Folding rotor arm for a toy quadcopter, 200,000 a year. Datum: hinge axis, x to the rotor, y to the craft's waist, z from the ground, mm.

- Hinge: post 5.14 across at z 25, 4.92 at z 33; fork z 24.7 to 33.3. An O-ring 5 × 1.5 on a seat at z 23.8 presses the eye up against a collar 7.4 across at z 33. Open stop: the edge of the stub's wall, at x −5, y −9.2 to −8.3.
- Catch: a sprung nose, radius 0.6, at 232.5°, pressing on a radius of 7. It clicks open and at 130° folded, and holds the open arm against bumps.
- Rotor: x 47.5. Bearing 4 × 2 at z 28.4; gear 17.9 across, z 31.4 to 33.6.
- Motor: x 37, 8.5 × 20, top z 29, pinion above; needs cooling air.
- Rotor cap: z 37.5, screws x 58.7 and 30.5.
- Leg pod: z 25, screws (43, ±8.8).
- Underside cover: screw x 21.
- Light board: 6.6 × 11, x 53.5, z 26.4.
- Light dome below it: ears at (54.5, ±7.8), 2.6 wide, top z 25.
- Propeller guard: clips into two grooves in the pod's wall, ±38° about the rotor's axis, z 27.5 to 32.5.
- Four leads, up to 0.8, laid in from below.
- Landing: 8.3 N upward at x 37.

Motor and lower bearing sit in the same moulding, so one tool fixes their 10.5 mm gear centres. ABS is cheap and tough.

The arm is a channel 14 mm wide and 8 high with 1 mm walls, open below so that the leads are laid in. A landing gives 8.3 × 37 = 307 N·mm, or about 10 MPa at the channel's free edges. Five ribs tie the eye to the walls; the two wide ones back the catch's notches.

The open notch is 0.95 mm deep with a 60° slope against folding. The folded one is 0.8 mm deep with only 15° against unfolding, so it lets go more easily. A shoulder beside the eye meets the stub as the open stop.

The motor pushes into a slit socket 10 mm long. Four ribs grip it at 8.4 mm and leave an air gap round the can. Two cooling holes beside the rotor's bearing open the deck. The pod's screw bosses reach 1.2 mm below the arm and locate the leg as dowels.

The guard's two grooves run from z 27.5 up through the rim at z 37.5. If they ended at z 32.5, each would be an undercut 0.17 mm deep in a tool that opens upward, and the steel would scrape the wall above it. They are 0.17 mm deep all the way and leave 0.76 mm of wall at the rim. Being open above, they don't keep the clip down; the rotor cap's edge, which covers their upper ends, does so only if the clip's ribs reach up to it. Ribs that end at z 32.5 could slide up 5 mm first. The guard's designer is asked to carry the clip's ribs on from z 32.5 to z 37.4, 0.1 mm under that edge.

The part in FreeCAD (millimetres):

```python
"""Arm A."""

import math
import FreeCAD as App
import Part
from FreeCAD import Vector

WALL = 1.0
DRAFT = 1.0  # walls
FINE_DRAFT = 0.8  # ribs, bosses and bores
PLAY, LEAD_IN = 0.1, 0.3
SMALL_PILOT = 1.1
SMALL_CLEAR = 1.6
SMALL_BOSS = 3.2
LINE_W = 0.6
LINE_DEPTH = 0.1
FOLD = 130
STUB_R = 9.2
FORK_OUTER = -5
HINGE_BORE = 5.25
DETENT_ANGLE = 232.5
NOTCHES = [(DETENT_ANGLE - 1, 0.95, 60, 25), (DETENT_ANGLE - FOLD, 0.8, 35, 15)]  # open, folded: angle, depth, slopes met in folding and in unfolding
ARM_LENGTH, ARM_R, ARM_BOTTOM, ARM_TOP = 47.5, 7, 25, 33
POD_R, POD_TOP, POD_TAIL, POD_TAIL_R = 14.2, 37.5, -14.5, 5.5
DECK, POD_RIM = 29, 1.1  # underside of the gear room's floor, and its wall
EYE_RIBS = [(45, 1, 27), (100, 3.2, ARM_BOTTOM), (170, 1, ARM_BOTTOM), (234, 2.4, ARM_BOTTOM), (315, 1, ARM_BOTTOM)]  # angle, width, lower edge
COVER_SCREW = 21
COVER_SEAT = 26.4
POD_SCREWS = [(-4.5, 8.8), (-4.5, -8.8)]
POD_SPIGOT = 1.2
CAP_SCREWS = [(11.2, DECK), (-17, ARM_TOP - WALL)]  # place, height of the head's seat
GUARD_ANGLE, GUARD_Z = 38, (27.5, 32.5)  # grooves for the propeller guard's clip; they run on up through the rim, so that the tool can draw
DOME_EARS, EAR_W = [(7, 7.8), (7, -7.8)], 2.6  # they lie between pins of the pod and of the arm, and carry no load
LAMP_AT = 6
LAMP_T = 0.8
LAMP_TOP = 26.4
LAMP_PEGS = 4
MODULE = 0.3
PINION_TEETH = 12
GEAR_TEETH = 58
MOTOR_D = 8.5
SOCKET_L = 10
MOTOR_AT = -MODULE * (PINION_TEETH + GEAR_TEETH) / 2
PINION_ROOM = 5.1
BEARING_D = 4
BEARING_W = 2
BEARING_Z = (28.4, 38)
SHAFT_Z = 26.5
GEAR_FOOT = BEARING_Z[0] + BEARING_W


def rise(angle):
    return math.tan(math.radians(angle))


def polar(radius, angle):
    return radius * math.cos(math.radians(angle)), radius * math.sin(math.radians(angle))


def on_pod(shape, x=0, y=0):
    """A copy of a shape, placed from the rotor's axis."""
    return shape.translated(Vector(ARM_LENGTH + x, y, 0))


def turned(shape, radius, angle):
    """A copy of a shape, moved out along x and then turned about the z axis."""
    return shape.translated(Vector(radius, 0, 0)).rotated(Vector(0, 0, 0), Vector(0, 0, 1), angle)


def cone(d, start, other, end):
    """A cone on the z axis, d across at its start and other at its end."""
    return Part.makeCone(d / 2, other / 2, abs(end - start), Vector(0, 0, start), Vector(0, 0, end - start))


def post(d, root, tip):
    """A drafted boss or bore on the z axis, d across at its tip and wider toward its root."""
    return cone(d + 2 * abs(tip - root) * rise(FINE_DRAFT), root, d, tip)


def dowel(d, root, tip):
    """A drafted pin on the z axis, with a lead-in at its tip."""
    shoulder = tip - math.copysign(LEAD_IN, tip - root)
    return post(d, root, shoulder).fuse(cone(d, shoulder, d - 2 * LEAD_IN, tip))


def lead_in(d, face, way):
    """The mouth of a bore on the z axis, which goes up (1) or down (-1) from a face."""
    return cone(d + 2 * LEAD_IN, face, d - 2 * PLAY, face + way * (LEAD_IN + PLAY))


def pin(d, start, end):
    """A straight pin or hole on the z axis."""
    return Part.makeCylinder(d / 2, end - start, Vector(0, 0, start))


def pilot(d, mouth, floor):
    """A drafted hole for a thread-forming screw on the z axis, d across 2.5 under its mouth."""
    return post(d - 2 * (abs(floor - mouth) - 2.5) * rise(FINE_DRAFT), mouth, floor)


def rib(x, y, root, tip):
    """A drafted rib or slot on the z axis, x by y at its tip and thicker toward its root."""
    more = 2 * abs(tip - root) * rise(FINE_DRAFT)
    ends = []
    for z, m in ((root, more), (tip, 0)):
        a, b = (x + m) / 2, (y + m) / 2
        ends.append(Part.makePolygon([Vector(-a, -b, z), Vector(a, -b, z), Vector(a, b, z), Vector(-a, b, z), Vector(-a, -b, z)]))
    return Part.makeLoft(ends, True, True)


def corners(points, inset, z):
    """The corners of an anticlockwise polygon at a height, its sides moved inward."""
    points = [Vector(x, y, z) for x, y in points]
    moved = []
    for i, point in enumerate(points):
        before = (point - points[i - 1]).normalize()
        after = (points[(i + 1) % len(points)] - point).normalize()
        n, m = Vector(0, 0, 1).cross(before), Vector(0, 0, 1).cross(after)
        moved.append(point + (n + m) * (inset / (1 + n.dot(m))))
    return moved


def teardrop(inset, z):
    """The pod seen from above, about the rotor's axis."""
    big, small = POD_R - inset, POD_TAIL_R - inset
    angle = 90 + math.degrees(math.asin((POD_TAIL_R - POD_R) / POD_TAIL))
    (a, b), (c, d) = polar(big, angle), polar(small, angle)
    right, left = Vector(a, -b, z), Vector(a, b, z)
    tail_left, tail_right = Vector(POD_TAIL + c, d, z), Vector(POD_TAIL + c, -d, z)
    return Part.Wire([
        Part.Arc(right, Vector(big, 0, z), left).toShape(),
        Part.LineSegment(left, tail_left).toShape(),
        Part.Arc(tail_left, Vector(POD_TAIL - small, 0, z), tail_right).toShape(),
        Part.LineSegment(tail_right, right).toShape(),
    ])


def pod_block(inset, start, end, draft):
    """The teardrop as a solid in its place on the arm, narrowing from start to end."""
    ends = [teardrop(inset, start), teardrop(inset + abs(end - start) * rise(draft), end)]
    return on_pod(Part.makeLoft(ends, True, True))


def beam_outline(side, end, z):
    """The arm seen from above, round about the hinge."""
    a, b, c, d = Vector(0, -side, z), Vector(end, -side, z), Vector(end, side, z), Vector(0, side, z)
    return Part.Wire([
        Part.LineSegment(a, b).toShape(),
        Part.LineSegment(b, c).toShape(),
        Part.LineSegment(c, d).toShape(),
        Part.Arc(d, Vector(-side, 0, z), a).toShape(),
    ])


def beam(inset):
    """The arm from its eye to the pod; its channel is open below."""
    past = 1 if inset > 0 else 0
    side, end = ARM_R - inset + past * rise(DRAFT), ARM_LENGTH + MOTOR_AT
    bottom, top = ARM_BOTTOM - past, ARM_TOP - inset
    chamfer = 0 if past else 0.7
    edge = top - chamfer * math.cos(math.radians(DRAFT))
    less = (edge - bottom) * rise(DRAFT)
    sections = [beam_outline(side, end, bottom), beam_outline(side - less, end - less, edge)]
    if chamfer:
        less = (top - bottom) * rise(DRAFT) + chamfer
        sections.append(beam_outline(side - less, end - less, top))
    return Part.makeLoft(sections, True, True)


def shoulder_outline(inset, z):
    """The open stop seen from above; its inner corner grows rounder as the sides draw in."""
    outer, inner = 0.1 - STUB_R, 1.25 - STUB_R
    points = corners([(FORK_OUTER, outer), (0, outer), (STUB_R, 0.5 - ARM_R), (STUB_R, 2 - ARM_R), (-1.5, 2 - ARM_R), (-1.5, inner), (FORK_OUTER, inner)], inset, z)
    r = 0.01 + inset
    corner = points[5]
    start, end = corner + Vector(0, r, 0), corner + Vector(-r, 0, 0)
    middle = corner + Vector(-r, r, 0) + Vector(r, -r, 0) * math.sqrt(0.5)
    lines = Part.makePolygon([end, points[6]] + points[:5] + [start])
    return Part.Wire(lines.Edges + [Part.Arc(start, middle, end).toShape()])


def make_room():
    """The hollow under the beam's roof and the deck."""
    room = beam(WALL).cut(on_pod(pin(2 * POD_R, DECK, POD_TOP)))
    room = room.fuse(pod_block(WALL - rise(DRAFT), ARM_BOTTOM - 1, DECK, DRAFT))
    # tie the eye to the walls; the two wide ones back the notches
    return room.cut([turned(rib(ARM_R + 1, width, ARM_TOP, edge), ARM_R, angle) for angle, width, edge in EYE_RIBS])


def make_socket():
    """The motor's socket, slit toward the beam, for the leads."""
    socket = post(MOTOR_D + 0.65 + 2 * WALL, DECK, DECK - SOCKET_L)
    socket = socket.cut(post(MOTOR_D + 0.4, DECK - SOCKET_L, DECK))
    # four ribs grip the can and leave a cooling gap
    grip = rib(0.8, WALL, DECK, DECK - SOCKET_L)
    socket = socket.fuse([turned(grip, MOTOR_D / 2 + 0.25, angle) for angle in (-114, -38, 38, 114)])
    socket = socket.cut(pin(MOTOR_D - 0.1, DECK - SOCKET_L, DECK))
    socket = socket.cut(Part.makeCone(MOTOR_D / 2 + 0.25, MOTOR_D / 2 - 0.1, 0.6, Vector(0, 0, DECK - SOCKET_L)))
    socket = socket.cut(rib(5.4, 12, DECK - SOCKET_L, DECK).translated(Vector(-5.5, 0, 0)))
    return on_pod(socket, MOTOR_AT)


def make_arm_a():
    roof, height = ARM_TOP - WALL, ARM_TOP - ARM_BOTTOM
    # shoulder: the open stop, which reaches round the detent's tip
    shoulder = Part.makeLoft([shoulder_outline(0, ARM_BOTTOM), shoulder_outline(height * rise(FINE_DRAFT), ARM_TOP)], True, True)
    arm = beam(0).fuse(shoulder)
    arm = arm.fuse(pod_block(0, ARM_BOTTOM, POD_TOP, FINE_DRAFT))
    arm = arm.cut(make_room())

    # gear room, and the pocket for the cap's tail
    arm = arm.cut(pod_block(POD_RIM, POD_TOP, ARM_TOP, FINE_DRAFT))
    arm = arm.cut(on_pod(post(2 * (POD_R - POD_RIM - 0.15), ARM_TOP, DECK + WALL)))
    arm = arm.fuse(make_socket())

    # eye
    arm = arm.fuse(post(HINGE_BORE + 0.15 + 2 * WALL, roof, ARM_BOTTOM))
    arm = arm.cut(post(HINGE_BORE - 0.1, ARM_BOTTOM, ARM_TOP))
    arm = arm.cut(lead_in(HINGE_BORE + 0.1, ARM_BOTTOM, 1))
    for angle, depth, folding, unfolding in NOTCHES:
        points = [(ARM_R - depth, 0), (ARM_R, -depth / rise(folding)), (ARM_R + PLAY, 0), (ARM_R, depth / rise(unfolding))]
        ends = []
        for inset, z in ((0, ARM_BOTTOM), (-height * rise(DRAFT), ARM_TOP)):
            notch = corners(points, inset, z)
            ends.append(Part.makePolygon(notch + notch[:1]))
        arm = arm.cut(turned(Part.makeLoft(ends, True, True), 0, angle))

    cover_screw = Vector(COVER_SCREW, 0, 0)
    arm = arm.fuse(post(SMALL_BOSS, roof, COVER_SEAT + WALL).translated(cover_screw))
    arm = arm.cut(pilot(SMALL_PILOT, COVER_SEAT + WALL, roof).translated(cover_screw))

    arm = arm.fuse(on_pod(pin(BEARING_D + 2 * WALL, BEARING_Z[0] - WALL, GEAR_FOOT)))
    arm = arm.cut(on_pod(pin(BEARING_D - 0.04, BEARING_Z[0], GEAR_FOOT)))
    arm = arm.cut(on_pod(lead_in(BEARING_D, GEAR_FOOT, -1)))
    arm = arm.cut(on_pod(pin(BEARING_D - 0.8, SHAFT_Z, DECK)))
    arm = arm.cut(on_pod(post(PINION_ROOM, ARM_TOP + PLAY, DECK), MOTOR_AT))
    for x, y in POD_SCREWS:
        arm = arm.fuse(on_pod(dowel(SMALL_BOSS, DECK, ARM_BOTTOM - POD_SPIGOT), x, y))
        arm = arm.cut(on_pod(pilot(SMALL_PILOT, ARM_BOTTOM - POD_SPIGOT, DECK + WALL), x, y))
    for x, y in DOME_EARS:
        arm = arm.fuse(on_pod(post(EAR_W - 1, DECK, ARM_BOTTOM + PLAY / 2), x, y))
    for x, seat in CAP_SCREWS:
        arm = arm.cut(on_pod(pin(SMALL_CLEAR, seat, seat + WALL + PLAY), x))
    for s in (1, -1):
        arm = arm.fuse(on_pod(pin(2.2, LAMP_TOP, DECK), LAMP_AT, s * LAMP_PEGS))
        arm = arm.fuse(on_pod(pin(1.1, LAMP_TOP - LAMP_T - 0.4, LAMP_TOP), LAMP_AT, s * LAMP_PEGS))
    for angle in (-82, 82):  # cooling holes
        arm = arm.cut(on_pod(turned(pin(5, DECK - 1, DECK + 2), 8.5, angle)))
    groove_at = POD_R - (GUARD_Z[1] - ARM_BOTTOM) * rise(FINE_DRAFT) - LINE_DEPTH + 1
    for angle in (-GUARD_ANGLE, GUARD_ANGLE):
        arm = arm.cut(on_pod(turned(rib(2, LINE_W, POD_TOP + PLAY, GUARD_Z[0]), groove_at, angle)))
    return arm.removeSplitter()


result = make_arm_a()
Part.show(result)
```
